A robot arm stands on a 900 mm column. This part joins the column to a concrete floor. All positions are from the column's centre.

- Column: square steel tube, 110 mm outside with a 5 mm wall, welded on top.
- Four upright steel ribs, 8 mm thick, are welded on along the middle of each side, from 55 to 160 mm out.
- Floor: four M16 anchors at (±145, ±145) mm.
- Available floor area: 400 x 400 mm.
- Worst load: an emergency stop tips the column with about 1.5 kN m, in any direction.
- The inside of the tube must vent and drain through this part while the column is being finished.
- Dry indoor hall, with pallet trucks and feet passing close by.
- 3,000 a year.

The part is flat, its neighbours are steel and it gets welded, so I cut it by laser from S235 plate. It is powder coated with the column after welding.

A 360 mm square leaves 35 mm from each anchor's centre to the edges and stays inside the floor area. Corners of 20 mm radius are kinder to feet and wheels.

If the worst stop tips the column toward a side, two anchors pull with 1,500 / (2 × 0.29) = 2.6 kN each, 90 mm outside the column's face. Across the full width of a 15 mm plate that gives 2 × 2,600 × 90 / (360 × 15² / 6) = 35 MPa, even without help from the ribs. Toward a corner one anchor pulls with 3.7 kN, and the stress is about the same. S235 bears that easily.

The anchor holes are 18 mm, which leaves only 1 mm each way for drilling errors in the concrete, so the concrete is drilled through the plate, with the column standing in its place. A 30 mm hole in the centre vents and drains the tube. All five holes are cut in the same run as the outline.

CAD program (build123d, mm):

```python
"""Sole plate."""

from build123d import *

CLEARANCE = {2.5: 2.9, 3: 3.4, 4: 4.5, 5: 5.5, 6: 6.6, 8: 8.5, 16: 18}
COLUMN_PLATE = 15
VENT = 30
SOLE_W = 360
SOLE_R = 20
ANCHOR_PITCH = 290
ANCHOR = 16


def grid(pitch, counts):
    return [((i - (counts[0] - 1) / 2) * pitch[0], (k - (counts[1] - 1) / 2) * pitch[1]) for i in range(counts[0]) for k in range(counts[1])]


ANCHORS = grid((ANCHOR_PITCH, ANCHOR_PITCH), (2, 2))

with BuildPart() as plate:
    with BuildSketch():
        RectangleRounded(SOLE_W, SOLE_W, SOLE_R)
    extrude(amount=COLUMN_PLATE)
    Hole(VENT / 2)
    with Locations(*ANCHORS):
        Hole(CLEARANCE[ANCHOR] / 2)

result = plate.part
```
